- Seals the outside of a robot's wrist pivot, one on each of the upper arm's two ears, and keeps the bearing's outer rings in.
- Datum: the ear's machined face; "in" is toward the bearing.
- Ear: aluminium, 90 mm bore finished to 89.95; six M6 threads on a 110 circle.
- Bearing: outer rings end 8.75 in, inner ring 4 in; the cages need 85 clear.
- Turning inside it: a 64 mm washer from 4 in to 4 out, then an 18 mm screw head to 16 out.
- The pull on the pivot acts across the bearing; the cover sees stray end load only.
- It must come off for service after years of paint and dust.
- Quantity: 400 a year.

The screw head stands 16 out of the ear, so a flat cover would have to be very thick. I turn a stepped cap from C45 instead. A cavity 80 across clears the washer by 2, and a 40 mm pocket to 17 clears the head by 1. The outside follows in steps of 90 and 62.

The spigot is 89.9 across and reaches 8.6 in, which leaves 0.15 before the outer rings, so tightening the screws doesn't load the rollers. Inside, it is opened to 85 for the cages.

The flange is 126 across and 7 thick, with six 6.6 mm holes. Between them are two tapped M6 holes, straight opposite each other at 150 and 330 degrees on the 110 circle. Screws driven into them bear on the ear and break the paint line. One screw alone lifts one side only: with 0.05 of play in the bore, the spigot tilts and jams after less than 1 mm, far short of the 8.6 it must travel. Two screws driven in by turns lift it squarely, with no need to prise against soft aluminium. A small 18 mm land stands 3 proud in the middle.

The part in CadQuery (millimetres):

```python
"""Wrist cover."""

import cadquery as cq

LEAD_IN = 0.8  # chamfer on seats, pilots and shaft ends
SPIGOT = 0.05
WARM_TIGHT = 0.05
END_PLAY = 0.15  # between a cover's spigot and the outer ring that it keeps in
NOSE = 0.4  # radius in the corners of turned shoulders
CLEARANCE = {4: 4.5, 6: 6.6, 8: 9, 10: 11, 12: 13.5, 16: 17.5, 24: 26}


def turned(points):
    """A round piece from its profile, anticlockwise as (diameter, z) from axis to axis, with a lead-in on each outer corner and a radius in each inner one."""
    profile = cq.Workplane("XZ").moveTo(points[0][0] / 2, points[0][1])
    for before, point, after in zip(points, points[1:], points[2:]):
        back, here, ahead = (cq.Vector(d / 2, z) for d, z in (before, point, after))
        inner = (here - back).cross(ahead - here).z < 0
        size = NOSE if inner else LEAD_IN
        start = here + (back - here).normalized() * size
        end = here + (ahead - here).normalized() * size
        profile = profile.lineTo(start.x, start.y)
        if inner:
            profile = profile.tangentArcPoint((end.x, end.y), relative=False)
        else:
            profile = profile.lineTo(end.x, end.y)
    return profile.lineTo(points[-1][0] / 2, points[-1][1]).close().revolve(360, (0, 0, 0), (0, 1, 0))


# two taper roller bearings, matched back to back with their spacers
LINK_PAIR_OD = 90
LINK_PAIR_WIDTH = 46
LINK_PAIR_SET_BACK = 4.75  # each cup ends so far inside the width (T - C of ISO 355)
LINK_PAIR_CAGE = 85  # the cages stand out of the cups, and whatever bears on a cup leaves them this bore (Db of DIN 720)
WRIST_SEAL_WIDTH = 10

NOSE_IN = 63
NOSE_FACE = 124
WRIST_COVER_CIRCLE = 110

COVER_THICK = 7
WRIST_STACK_END = NOSE_IN + WRIST_SEAL_WIDTH + 1 + LINK_PAIR_WIDTH
SPIGOT_D = LINK_PAIR_OD - WARM_TIGHT - SPIGOT  # what enters a bearing's seat behind it
SPIGOT_END = END_PLAY + WRIST_STACK_END - LINK_PAIR_SET_BACK - NOSE_FACE
RECESS_END = WRIST_STACK_END + 1 - NOSE_FACE

WRIST_COVER = [
    # inside
    (0, 17),
    (40, 17),
    (40, 6),
    (80, 6),
    (80, RECESS_END),
    (LINK_PAIR_CAGE, RECESS_END),
    (LINK_PAIR_CAGE, SPIGOT_END),
    # outside
    (SPIGOT_D, SPIGOT_END),
    (SPIGOT_D, 0),
    (126, 0),
    (126, COVER_THICK),
    (90, COVER_THICK),
    (90, 12),
    (62, 12),
    (62, 20),
    (18, 20),
    (18, 23),
    (0, 23),
]

flange = cq.Workplane("XY", origin=(0, 0, COVER_THICK))

result = (
    turned(WRIST_COVER)
    .copyWorkplane(flange)
    .polarArray(WRIST_COVER_CIRCLE / 2, 0, 360, 6)
    .hole(CLEARANCE[6])
    # screws in them, driven by turns, lift the cover squarely
    .copyWorkplane(flange)
    .polarArray(WRIST_COVER_CIRCLE / 2, 150, 360, 2)
    .hole(6)
)
```
